A toothed-belt drive at the back of a robot's elbow needs a cover. Datum: the large pulley's axis on the drive plate's rear face, y sideways, z up, depth rearward.

- The plate's outline wraps two circles: radius 80 at (0, 0) and radius 46 at (112, −93).
- M5 threads lie under the plate on a 72 mm radius at 50, 120, 180 and 240°, and at (108, −26) and (52, −106).
- The belt runs round the large pulley at 49 mm radius. Pulleys end at depth 16, the motor's end screw at 19.7. The motor's pulley sits at (105.5, −90) and is 30 mm in radius over its flanges.
- A fixed cable duct, 67 mm across, comes out on the axis. A keeper plate holds it with two M4 at radius 57, at 150 and 210°.
- A connector bracket needs two M5 at (44, −60) and (80, −60).

The cover must slide off over the duct for belt changes. Expect spatter and knocks. Yearly need: 400.

Folded sheet could follow the outline, but it has no depth for the M4 and M5 threads that keeper and bracket need. A sand casting in A356 brings its own bosses, and one simple pattern parted at the rim is enough for 400 a year.

The cover is 25 mm deep with walls of about 4 mm. Its inner back face lies at depth 21, which leaves 1.3 mm over the motor's end screw. The sides have 1.5° of draft. The bosses, up to 24 mm tall as cast, have 1.5° too, since straight ones would tear the sand: they keep their size at the free end and widen toward the back, the tallest by 1.3 mm in diameter.

Six 13 mm bosses take the cover screws, whose heads are sunk 10 mm so that nothing stands out. The keeper's bosses are 10 mm across at the free end and, with their draft, stay 2.8 mm outside the belt. The duct passes through a 67.5 mm bore, so the cover centres it and still slides off over it. Only the rim, that bore and the screw holes are machined.

The part in CadQuery (millimetres):

```python
"""Rear cover. The large pulley's axis runs along x at y = 0, z = 220; the drive plate's rear face is x = 30, and depth runs toward -x."""

import math
import cadquery as cq

OFFSET = 220  # the large pulley's axis above the origin
STOCK = 3  # on the machined faces of castings
DRAFT = 1.5
PITCH = {3: 0.5, 4: 0.7, 5: 0.8, 6: 1, 8: 1.25, 10: 1.5, 12: 1.75, 16: 2}
CLEAR = {3: 3.4, 4: 4.5, 5: 5.5, 6: 6.6, 8: 9, 10: 11, 12: 13.5, 16: 18}
HUB, LOBE = (0, OFFSET, 80), (112, 127, 46)
A4_AXIS = (0, OFFSET)
DRIVE_PLATE_X, REAR_COVER_X = 30, 5
DUCT_D = 67


def polar(radius, angle, centre):
    return (centre[0] + radius * math.cos(math.radians(angle)), centre[1] + radius * math.sin(math.radians(angle)))


def wrap(level, inset=0):
    """The outline that a band takes anticlockwise round the hub and the lobe."""
    hub, lobe = HUB[:2], LOBE[:2]
    r, q = HUB[2] - inset, LOBE[2] - inset
    along = math.degrees(math.atan2(lobe[1] - hub[1], lobe[0] - hub[0]))
    half = math.degrees(math.acos((r - q) / math.dist(hub, lobe)))
    return (
        cq.Workplane("YZ", origin=(level, 0, 0))
        .moveTo(*polar(r, along + half, hub))
        .threePointArc(polar(r, along + 180, hub), polar(r, along - half, hub))
        .lineTo(*polar(q, along - half, lobe))
        .threePointArc(polar(q, along, lobe), polar(q, along + half, lobe))
        .close()
    )


def rod(spots, diameter, start, end):
    return cq.Workplane("YZ", origin=(start, 0, 0)).pushPoints(spots).circle(diameter / 2).extrude(end - start)


def bosses(spots, diameter, start, end):
    """Round bosses that have their diameter at the free start and widen by the draft to their foot."""
    height = start - end
    foot = diameter + 2 * height * math.tan(math.radians(DRAFT))
    boss = cq.Solid.makeCone(foot / 2, diameter / 2, height)
    return cq.Workplane("YZ", origin=(end, 0, 0)).pushPoints(spots).eachpoint(lambda place: boss.moved(place), True)


def drafted(start, end, radius, inset=0):
    """A body that narrows by the draft from its start to its rounded end."""
    narrow = inset + (start - end) * math.tan(math.radians(DRAFT))
    body = cq.Solid.makeLoft([wrap(start, inset).val(), wrap(end, narrow).val()], True)
    return cq.Workplane(obj=body).faces("<X").edges().fillet(radius)


def tapped(spots, d, depth):
    """Tapped holes from the rear face, with the drill's point beyond the depth."""
    r = round(d - PITCH[d], 2) / 2
    drilled = depth + 2 * PITCH[d]
    tip = drilled + r / math.tan(math.radians(70))
    tool = (
        cq.Workplane("XZ")
        .polyline([(0, -0.5), (d / 2, -0.5), (d / 2, depth), (r, depth), (r, drilled), (0, tip)])
        .close()
        .revolve(360, (0, 0), (0, 1))
        .val()
    )
    return cq.Workplane("YZ", origin=(REAR_COVER_X, 0, 0)).pushPoints(spots).eachpoint(lambda place: tool.moved(place), True)


REAR_BRACKET = (62, 138)
BRACKET_SCREWS = [(REAR_BRACKET[0] + y, REAR_BRACKET[1] + 22) for y in (-18, 18)]
DRIVE_SCREWS = [*[polar(HUB[2] - 8, angle, A4_AXIS) for angle in (50, 120, 180, 240)], (108, 194), (52, 114)]
REAR_SEAT = 15
KEEPER_SCREWS = [polar(57, angle, A4_AXIS) for angle in (150, 210)]

# casting
rim = DRIVE_PLATE_X + STOCK
body = drafted(rim, REAR_COVER_X, radius=7)
cover = (
    body.cut(drafted(rim, REAR_COVER_X + 4, radius=3, inset=4))
    .union(body.intersect(bosses(DRIVE_SCREWS, 13, rim, REAR_COVER_X + 2)))
    .union(bosses(KEEPER_SCREWS, 10, REAR_COVER_X + 17, REAR_COVER_X + 2))
    .union(bosses(BRACKET_SCREWS, 11, REAR_COVER_X + 17, REAR_COVER_X + 2))
)

# machining
result = (
    cover.cut(wrap(DRIVE_PLATE_X, -2).extrude(STOCK + 0.5))  # rim
    .cut(rod(DRIVE_SCREWS, CLEAR[5], REAR_COVER_X, rim))  # screws
    .cut(rod(DRIVE_SCREWS, 10, REAR_COVER_X - 0.5, REAR_SEAT))  # screw heads
    .cut(rod([A4_AXIS], DUCT_D + 0.5, REAR_COVER_X - 0.5, REAR_COVER_X + 5))  # lead duct's seat
    .cut(tapped(KEEPER_SCREWS, 4, 12))  # keeper screws
    .cut(tapped(BRACKET_SCREWS, 5, 11))  # bracket screws
)
```
